A turntable's ring rail rests on sixteen supports, spaced 471 mm apart along a circle of 1,200 mm radius on a concrete pit floor, and this part is one of them; 960 are needed a year. The rail is 70 mm wide, of tempered 42CrMo4, and is joined to the support for good, with the joints between rail lengths lying over a support. A wheel brings up to 96 kN straight down, the site crew levels with M16 foundation anchors that must stay reachable by socket beside the rail, and the pit is often wet.

The part spreads a wheel load into concrete and gives the anchors somewhere to pull. A plate of 190 mm across the rail by 120 mm along it brings 96 kN down to about 4.3 MPa, once its holes are taken off.

Two 20 mm holes stand 136 mm apart, one each side of the rail. From the rail's edge to the hole's centre is 33 mm, so a 30 mm washer still leaves 18 mm for the weld and the socket. The 4 mm of play lets the plate be nudged onto the circle.

S235 welds readily, but the rail's steel calls for preheat, and then rail and plate are both heated along the joint: a cold plate this thick would chill the weld, and the rail could crack beside it. The plate is 38.1 mm thick. Its 60 mm overhang beside the rail is bent to about 32 MPa, so strength alone would allow less. Plasma cuts this thickness cheaply, the outline needs no accuracy, and the holes are drilled. Corners are rounded to 10 mm, and paint follows welding.

The part in CadQuery (millimetres):

```python
"""Sole plate."""

import cadquery as cq

SOLE_L = 190
SOLE_W = 120
SOLE_T = 38.1
SOLE_HOLE_D, SOLE_HOLE_PITCH = 20, 136  # for M16 foundation anchors; the rail is levelled on them to 1 mm, then grouted up to its underside
SOLE_HOLES = [(-SOLE_HOLE_PITCH / 2, 0), (SOLE_HOLE_PITCH / 2, 0)]

sole = (
    cq.Workplane("XY")
    .rect(SOLE_L, SOLE_W)
    .extrude(SOLE_T)
    .edges("|Z")
    .fillet(10)
    .faces(">Z")
    .workplane(origin=(0, 0, SOLE_T))
    .pushPoints(SOLE_HOLES)
    .hole(SOLE_HOLE_D)
)

result = sole
```
